- Job: hold a gas canister upright on a machine's flat base. The base is the datum for heights.
- The canister ends in a dome of 180 mm outer radius, which holds out to 59 mm from the axis. Its lowest point must sit 7.3 mm above the base. Above the dome the canister is 147.8 mm across.
- Four M8 bolts stand on a 171 mm circle at 14, 149, 194 and 329 degrees. The canister must turn at least 5 degrees either way on them.
- A socket 22 mm across must pass the canister.
- The load is 7.5 kg, plus 400 N downward at 115 mm from the axis, at both 0 and 270 degrees.
- The outline may reach 210 mm. It stands indoors.
- 2,000 a year are wanted.

At this volume a pressed dish costs one tool and replaces a ring with separate legs. DC01 sheet of 2 mm draws easily.

The dome rests on the edge of a 104 mm opening. At that radius it has risen 7.7 mm, so the top of the dish stands 15 mm above the base. The edge can be welded to the dome from below.

The wall slopes at 55 degrees with 4 mm inner radii, two thicknesses, which suits a single pressing. The flange is flat from about 77 mm radius, so an M8 washer lies flat.

Four curved slots, 9 mm wide and 12 degrees long between end centres, give 6 degrees of turn either way. At 188 mm diameter, 4 mm of metal remains outside them. The hose load on this thin dish is to be tested.

The part in CadQuery (millimetres):

```python
"""Foot."""

from math import cos, radians, sin, tan
import cadquery as cq

FOOT_D, FOOT_T, FOOT_H = 188, 2, 15
FOOT_CONE_R, FOOT_SLOPE, FOOT_BEND_R = 74, 55, 4
FOOT_SEAT_D = 104  # the dome rests in this opening
SLOT_CIRCLE_D, SLOT_W, SLOT_ARC = 171, 9, 12  # for M8 or 5/16 inch bolts; a socket 22 across passes the canister
SLOT_ANGLES = [a + side for side in (0, 180) for a in (-31, 14)]


def dish(rise, radius):
    """All that lies under the foot's underside (rise 0) or its upper side (rise FOOT_T)."""
    toe = FOOT_CONE_R + rise * tan(radians(FOOT_SLOPE / 2))
    brow = toe - (FOOT_H - FOOT_T) / tan(radians(FOOT_SLOPE))
    top = FOOT_H - FOOT_T + rise
    c, s = cos(radians(FOOT_SLOPE)), sin(radians(FOOT_SLOPE))
    # from each corner to the ends of its bend
    toe_cut = (FOOT_BEND_R + FOOT_T - rise) * tan(radians(FOOT_SLOPE / 2))
    brow_cut = (FOOT_BEND_R + rise) * tan(radians(FOOT_SLOPE / 2))
    return (
        cq.Workplane("XZ")
        .moveTo(0, -FOOT_H)
        .lineTo(radius, -FOOT_H)
        .lineTo(radius, rise)
        .lineTo(toe + toe_cut, rise)
        .tangentArcPoint((toe - toe_cut * c, rise + toe_cut * s), relative=False)
        .lineTo(brow + brow_cut * c, top - brow_cut * s)
        .tangentArcPoint((brow - brow_cut, top), relative=False)
        .lineTo(0, top)
        .close()
        .revolve(360, (0, 0, 0), (0, 1, 0))
    )


def bolt_slot():
    """One slot of the foot, on the x axis."""
    inner, outer = (SLOT_CIRCLE_D - SLOT_W) / 2, (SLOT_CIRCLE_D + SLOT_W) / 2
    c, s = cos(radians(SLOT_ARC / 2)), sin(radians(SLOT_ARC / 2))
    return (
        cq.Workplane("XY")
        .moveTo(outer * c, -outer * s)
        .threePointArc((outer, 0), (outer * c, outer * s))
        .tangentArcPoint((inner * c, inner * s), relative=False)
        .threePointArc((inner, 0), (inner * c, -inner * s))
        .tangentArcPoint((outer * c, -outer * s), relative=False)
        .close()
        .extrude(FOOT_H)
    )


slot = bolt_slot()
foot = (
    dish(FOOT_T, FOOT_D / 2)
    .cut(dish(0, FOOT_D / 2))
    .cut(cq.Workplane("XY").circle(FOOT_SEAT_D / 2).extrude(FOOT_H))
)
for angle in SLOT_ANGLES:
    foot = foot.cut(slot.rotate((0, 0, 0), (0, 0, 1), angle))

result = foot
```
